In a countertop machine, a sheet lid surrounds a hollow plinth on three sides, and a steel column stands inside. This part carries the plinth on the column, and lets the lid steady the column against sideways shaking.

Datum: x = 0 at the column's middle, y = 0 at the plinth's front face, z = 0 at the lid's underside, where the plinth also stands.

- Column legs: steel, outer faces at x ±85; at this height solid at y 29 to 53 and 129 to 153.
- Plinth: 220 x 163 mm outside, with 4.5 mm holes at x ±99, y 24 and 139.
- Lid: its cut-out clears the plinth by 2.7 mm and is open to the rear; 5.5 mm holes at x ±70, y −14.
- Rear wall: its top flange lies at z −1.2 to 0, from y 157 back, across the whole width.
- Side wall: its top flange lies at z −1.2 to 0, from x −117.8 outward, as far back as y 153.
- Keep clear for a motor and cables: x ±80, y 10 to 153.
- Keep clear for wiring terminals: x ±60, ahead of y −7.
- Load: about 100 N sideways, alternating at 5 Hz, by estimate.
- Damp air. One a machine, 800 a year.

Both neighbours rest at z = 0, so a flat plate serves both. Its shape follows from what must stay open: a U round the column, with two ears reaching forward under the lid.

I laser it from 3 mm S235, which welds to the steel legs, and plate it with them afterwards. The arms are 32 mm wide, from the legs at x 85 out to 117, so they pass under the plinth and lap 4.3 mm under the lid. They can't be wider: at x −117 there is 0.8 mm left to the side wall's flange, just over the 0.75 mm that the screws can shift in the lid's holes. The ears run forward to y −22. Between them the plate steps back to y −7, which leaves the terminals open.

All six holes are tapped M4. In 3 mm that is about four turns. The lid screws stand loose in the lid's holes, so friction must carry the shake, roughly 50 N at each: at a friction of 0.15 that asks about 330 N of clamp, which an M4 in four turns gives with ease. Both go in with thread lock, or the shake may work them loose. The lid's 5.5 mm holes take up the scatter of the weld, so the threads need no slots.

CAD program (FreeCAD, mm):

```python
"""Deck. x = 0 at the column's middle and z = 0 at the lid's underside, but y counts from the machine's front: the plinth's front face is at y = 307."""

import FreeCAD as App
import Part
from FreeCAD import Vector

BOX_D = 480
TORSO_X = -90
PLINTH_W = 220
PLINTH_Y = (307, 470)
PLINTH_SCREWS = [(TORSO_X + s * (PLINTH_W / 2 - 11), y) for s in (-1, 1) for y in (PLINTH_Y[0] + 24, PLINTH_Y[1] - 24)]
DECK_T = 3
DECK_LAP = 7
DECK_EAR, DECK_NOTCH = 22, 120  # two ears reach under the lid ahead of the plinth; the wiring terminals lie open between them
DECK_SCREWS = [(TORSO_X + x, PLINTH_Y[0] - 14) for x in (-70, 70)]  # by these the lid braces the column against sideways shaking
TOWER_W = 170
TOWER_Y = (336, 460)
DOWN = Vector(0, 0, -1)


def bore(shape, d, depth, way, *starts):
    return shape.cut([Part.makeCylinder(d / 2, depth, start, way) for start in starts])


def rounded(x, y, z, radius):
    """A block between those values of x, y and z, with its upright edges rounded."""
    block = Part.makeBox(x[1] - x[0], y[1] - y[0], z[1] - z[0], Vector(x[0], y[0], z[0]))
    upright = [e for e in block.Edges if e.BoundBox.ZLength > (z[1] - z[0]) / 2]
    return block.makeFillet(radius, upright)


def both(size):
    return -size / 2, size / 2


deck = rounded(both(PLINTH_W + 2 * DECK_LAP), (PLINTH_Y[0] - DECK_EAR, TOWER_Y[1]), (-DECK_T, 0), 4)
deck = deck.cut(rounded(both(DECK_NOTCH), (0, PLINTH_Y[0] - DECK_LAP), (-DECK_T, 0), 4))
deck = deck.cut(rounded(both(TOWER_W), (PLINTH_Y[0] + 4, BOX_D), (-DECK_T, 0), 2))
deck = bore(deck, 4, DECK_T, DOWN, *[Vector(x - TORSO_X, y, 0) for x, y in PLINTH_SCREWS + DECK_SCREWS])

result = deck.removeSplitter()
Part.show(result)
```
